A research rover has four swinging legs, each with a driven wheel at its end. One leg design should serve all four corners, forty pieces a year.

All positions run along the leg from its pivot:

- 0 mm: a bronze bush with an 8.04 mm seat is pressed in from the inboard side, where its 11 mm shoulder rests.
- 65 mm on front legs, 120 mm on rear legs: an M3 bolt for the strut that sets the leg.
- 166 and 188 mm: two M3 bolts for the motor's mounting plate, on the inboard side.

The tyre's side runs 8 mm outboard of the leg's inboard face, and M3 button heads 1.65 mm high must pass between.

In a turn on the spot the tyre's side force and the wheel load bend the leg across its plane, with 2.7 N m at the pivot. Grit and knocks are normal.

A straight flat bar does everything asked: all five holes lie on one line, so the leg has no left or right hand. Both strut holes are in every leg, and one of them stays empty.

Thickness is the real choice. The bar is 12 mm wide, and the 8 mm bore leaves 4 mm of it. At 5 mm thick, 2.7 N m gives about 160 MPa there without counting the bush, under the 193 MPa yield of 5052-H32. At 4 mm it would be 250 MPa. At 6 mm the screw heads would come within 0.4 mm of the tyre.

The leg is milled from plate, because the pressed bush needs a true bore. The holes are cut first, and three of them then hold the piece down while the outline is milled. The bore has a 0.3 mm lead-in on the side where the bush enters. The bar ends 6 mm beyond the centres of its outermost holes.

The part in build123d (millimetres):

```python
"""Leg. One flat bar for all four corners; the pivot is its origin."""

from build123d import *

M3_CLOSE = 3.1
STRUT_HOLES = (65, 120)  # along the leg: front legs use the first, rear legs the second
LEG_WIDTH, LEG_HEEL, LEG_LENGTH = 12, 6, 194
LEG_THICK = 5  # for 11 N sideways at the tyre in a skid turn
PLATE_HOLES = (166, 188)  # along the leg, for the motor plate
BUSH_OUTER = 8

with BuildPart() as leg:
    with BuildSketch():
        with Locations(((LEG_LENGTH - LEG_HEEL) / 2, 0)):
            RectangleRounded(LEG_LENGTH + LEG_HEEL, LEG_WIDTH, 1)
    extrude(amount=LEG_THICK)
    Hole(BUSH_OUTER / 2)
    with Locations(*[(x, 0) for x in STRUT_HOLES + PLATE_HOLES]):
        Hole(M3_CLOSE / 2)
    chamfer(leg.edges().filter_by(GeomType.CIRCLE).filter_by(lambda edge: edge.radius > M3_CLOSE).group_by(Axis.Z)[0], 0.3)

result = leg.part
```
